In an RF tuner, a belt pulley turns a variable capacitor, and a potentiometer reads the angle. One part joins all three. Positions are along the axis from the capacitor's side of a 2 mm earthed wall, positive toward the capacitor.

1. The wall has a 12 mm hole.
2. The capacitor's 6 mm spindle has a flat and ends at +8. Its frame begins at +20.
3. The potentiometer's 6 mm spindle has a flat and ends at −14.5. Its bush reaches to −24.
4. The pulley lies between −22 and −7, with a 10 mm bore and an M3 set screw at −18.5.
5. The capacitor's spindle can carry 2.5 kV of RF; pulley and potentiometer are at earth.
6. Torque is up to 0.6 N·m, turning slowly, a quarter turn each way.
7. Two per machine, 50 a year.

The shaft has to insulate as well as turn, so it is a single piece of PEEK, turned and reamed from both ends. A metal shaft would need an insulating coupling in the 20 mm before the capacitor's frame.

A 9.95 mm stem carries the pulley and passes the wall with 1 mm of air all round. On the capacitor's side it widens to a 17 mm hub, so that an M3 set screw finds 5.5 mm of wall to grip in. Two 6 mm sockets take the spindles. Their floors are at −13 and +7, which leaves 20 mm of solid PEEK between the live spindle and the earthed one.

One screw does two jobs: the pulley's set screw passes a 3.1 mm hole in the stem and presses on the potentiometer's flat. That hole is the weakest place. 600 N·mm at 4 mm radius push with 150 N on about 6 mm², or 25 MPa, a quarter of what PEEK bears.

CAD program (build123d, mm):

```python
"""Drive shaft. Insulates the live rotor. The pulley's set screw goes through its stem onto the flat of the potentiometer's spindle."""

from build123d import *

X = Vector(1, 0, 0)
Z = Vector(0, 0, 1)
CUT = Mode.SUBTRACT
SPINDLE_D = 6
HUB_D = 17
STEM_END_D = 10
DRIVE_SHAFT_Z = (-22, 1, 19)
SOCKET_FLOORS = (-13, 7)
SET_SCREW_Z = (-18.5, 13)


def seat(origin, axis=Z, x_dir=None):
    """The place whose z runs along axis."""
    return Location(Plane(origin=Vector(origin), x_dir=x_dir, z_dir=axis))


def rod(d, starts, way, length, mode=Mode.ADD):
    with Locations(*[seat(start, way) for start in starts]):
        Cylinder(d / 2, length, align=(Align.CENTER, Align.CENTER, Align.MIN), mode=mode)


def turn(profile, mode=Mode.ADD, arc=360):
    """Revolves (radius, z) corners about z."""
    with BuildSketch(Plane.XZ.rotated((0, 0, -arc / 2 if arc < 360 else 0))) as section:
        Polygon(*profile, align=None)
    revolve(section.sketch, Axis.Z, arc, mode=mode)


def drill(d, mouths, way, depth):
    rod(d, mouths, way, depth, CUT)


(front, step, rear), stem = DRIVE_SHAFT_Z, STEM_END_D / 2 - 0.025
with BuildPart() as shaft:
    turn([(0, front), (stem - 0.5, front), (stem, front + 0.5), (stem, step), (HUB_D / 2, step), (HUB_D / 2, rear - 0.5), (HUB_D / 2 - 0.5, rear), (0, rear)])
    drill(SPINDLE_D, [front * Z], Z, SOCKET_FLOORS[0] - front)
    drill(SPINDLE_D, [rear * Z], -Z, rear - SOCKET_FLOORS[1])
    drill(3.1, [SET_SCREW_Z[0] * Z], X, HUB_D)
    drill(3, [SET_SCREW_Z[1] * Z], X, HUB_D)

result = shaft.part
```
